Design the underside of a drone's port outer wing. An upper half meets it at the chord plane. Dimensions start at the root's leading edge.

- Length 916.5 mm; chord 360 mm at the root, 180 mm at the tip, whose leading edge lies 135 mm aft.
- Depth below the chord plane, as a share of chord plus 1 mm: 3.0% at 10% of chord, 3.5% at 24%, 2.0% at 50%, nothing from 78% aft.
- An aileron fills the trailing edge from 2 to 774 mm out. It hangs from four hinges under the skin, on a line 291 mm aft.
- A servo frame sits inside, 376 mm out and 190 mm aft, with a 42 mm (spanwise) by 51 mm opening and 2.2 mm screws on 52 × 36 mm.
- Spars, ribs and foam backing lie inside. Air load 0.8 kPa.
- No laminating, no production moulds.
- 60 a year.

The surface is large, shallow and tapered, and spars and foam inside carry the load. What remains is a light, tough cover. Polycarbonate sheet, heated and formed over a one-sided tool, gives it without laminating, and it survives knocks.

The wall is 0.75 mm as formed, about 190 g in all. The foam backing keeps such a thin wall from drumming at 0.8 kPa. The tool has the shape of the inside, so the faces that meet spars and ribs come out true.

The skin stops at the chord plane, less a thin glue gap, so nothing curls under and it lifts straight off the tool. Along the aileron it ends just under 2 mm ahead of the hinge line, and it clears the aileron's outer end by 2 mm. Further out it runs on to the trailing edge.

The 42 × 51 mm servo window and four 2.5 mm screw holes are routed afterwards, to match the frame.

CAD program (CadQuery, mm):

```python
"""Port lower skin."""

import math
import cadquery as cq

BUTT = 0.08
CHORD = 360
TIP_CHORD = 180
SWEEP = 135
PANEL = 916.5
SKIN, EDGE = 0.75, 1.0  # wall as formed; half the trailing edge
LOWER = ((0, 0), (0.01, 1.1), (0.025, 1.7), (0.05, 2.3), (0.1, 3.0), (0.17, 3.4), (0.24, 3.5), (0.3, 3.45), (0.35, 3.2), (0.4, 2.8), (0.5, 2.0), (0.6, 1.2), (0.7, 0.4), (0.78, 0), (1, 0))
BELLY_SLOPE, BELLY_END = 0.08, 270  # the flat run of the underside
HINGE_Y = 291
AILERON_FROM = 2
AILERON_L = 772
COVE_ANGLE = 15
HINGE_GAP = 1.5
SERVO_X = 376
SERVO_Y = 190
WINDOW = (42, 51)
COVER_SCREWS = (52, 36)


def tan(a):
    return math.tan(math.radians(a))


def curve(table, x):
    """The row of a table at x, on curves through its rows that never overshoot them."""
    k = min(max(sum(r[0] <= x for r in table) - 1, 0), len(table) - 2)
    h = table[k + 1][0] - table[k][0]
    t = (x - table[k][0]) / h
    row = []
    for c in range(1, len(table[0])):
        rates = [(table[i + 1][c] - table[i][c]) / (table[i + 1][0] - table[i][0]) for i in (max(k - 1, 0), k, min(k + 1, len(table) - 2))]
        p, q = (2 * a * b / (a + b) if a * b > 0 else 0 for a, b in zip(rates, rates[1:]))
        row.append((1 + 2 * t) * (1 - t) ** 2 * table[k][c] + t * (1 - t) ** 2 * h * p + t * t * (3 - 2 * t) * table[k + 1][c] + t * t * (t - 1) * h * q)
    return row


def steps(a, b, count):
    return [a + (b - a) * k / count for k in range(count + 1)]


def by_root(table):
    return [(s**0.5, z) for s, z in table]


def height(table, chord, share):
    """Of a skin's outside above the chord plane."""
    root = max(share, 0) ** 0.5
    return chord * curve(by_root(table), root)[0] / 100 + EDGE * math.tanh(10 * root)


def foil(table, chord, inset=0.0, first=0.0, last=1.0):
    """One side of a section from the nose aft, as (y, z) with z up, moved in by inset."""
    points = []
    for root in steps(first**0.5, last**0.5, 44):
        a, b = max(root - 0.002, 0) ** 2, (root + 0.002) ** 2
        tangent = cq.Vector(chord * (b - a), height(table, chord, b) - height(table, chord, a)).normalized() if root else cq.Vector(0, 1)
        points.append((chord * root**2 + inset * tangent.y, height(table, chord, root**2) - inset * tangent.x))
    return points


def station(x):
    """Leading edge and chord of the outer wing, x from its root."""
    return SWEEP * x / PANEL, CHORD + (TIP_CHORD - CHORD) * x / PANEL


def half_body(table, stations, inset):
    """What lies between a skin and the chord plane; inside the skin it reaches past that plane. Stations: x, leading edge, chord."""
    sections = []
    for x, nose, chord in stations:
        points = [(nose + y, -z) for y, z in foil(table, chord, inset, last=1 - inset / chord)]
        section = (
            cq.Workplane("YZ", origin=(x, 0, 0))
            .spline(points, parameters=list(range(len(points))))
            .lineTo(points[-1][0] + 0.2, 3)
            .lineTo(points[0][0] - 0.2, 3)
            .close()
        )
        sections.append(section.val())
    return cq.Workplane(obj=cq.Solid.makeLoft(sections, True))


def outer_body(table, inset=0.0, past=0.0):
    """With the cove for the aileron, whose walls lean for its travel and for draft."""
    end = AILERON_FROM + AILERON_L + 2 + inset
    cove = []
    for z in (-4, 40):
        front = HINGE_Y - HINGE_GAP - inset - z * tan(COVE_ANGLE)
        side = end + z * tan(3)
        cove.append(cq.Wire.makePolygon([cq.Vector(-50, front, -z), cq.Vector(side, front, -z), cq.Vector(side, 2 * CHORD, -z), cq.Vector(-50, 2 * CHORD, -z)], close=True))
    body = half_body(table, [(x, *station(x)) for x in (-past, PANEL + past)], inset)
    return body.cut(cq.Workplane(obj=cq.Solid.makeLoft(cove, True)))


def skin(outside, room):
    above = cq.Workplane("XY", origin=(0, 0, -BUTT)).box(3 * PANEL, 3 * PANEL, 10, centered=(True, True, False))
    return outside.cut(room).cut(above)


def servo_window(x, y):
    return cq.Workplane("XY", origin=(x, y, 0)).rect(*WINDOW).extrude(-30).edges("|Z").fillet(2.5)


def underside(y):
    return -BELLY_SLOPE * (BELLY_END - y) - EDGE


AILERON_BAY = cq.Plane(origin=(SERVO_X, SERVO_Y, underside(SERVO_Y)), xDir=(1, 0, 0), normal=(0, -BELLY_SLOPE, 1))
COVER_HOLE = 2.5


def with_bay(part, bay):
    screws = cq.Workplane(bay).workplane(offset=-2).rarray(*COVER_SCREWS, 2, 2).circle(COVER_HOLE / 2).extrude(4)
    return part.cut(servo_window(bay.origin.x, bay.origin.y)).cut(screws)


def make_port_lower_skin():
    return with_bay(skin(outer_body(LOWER), outer_body(LOWER, SKIN, 5)), AILERON_BAY)


result = make_port_lower_skin()
```
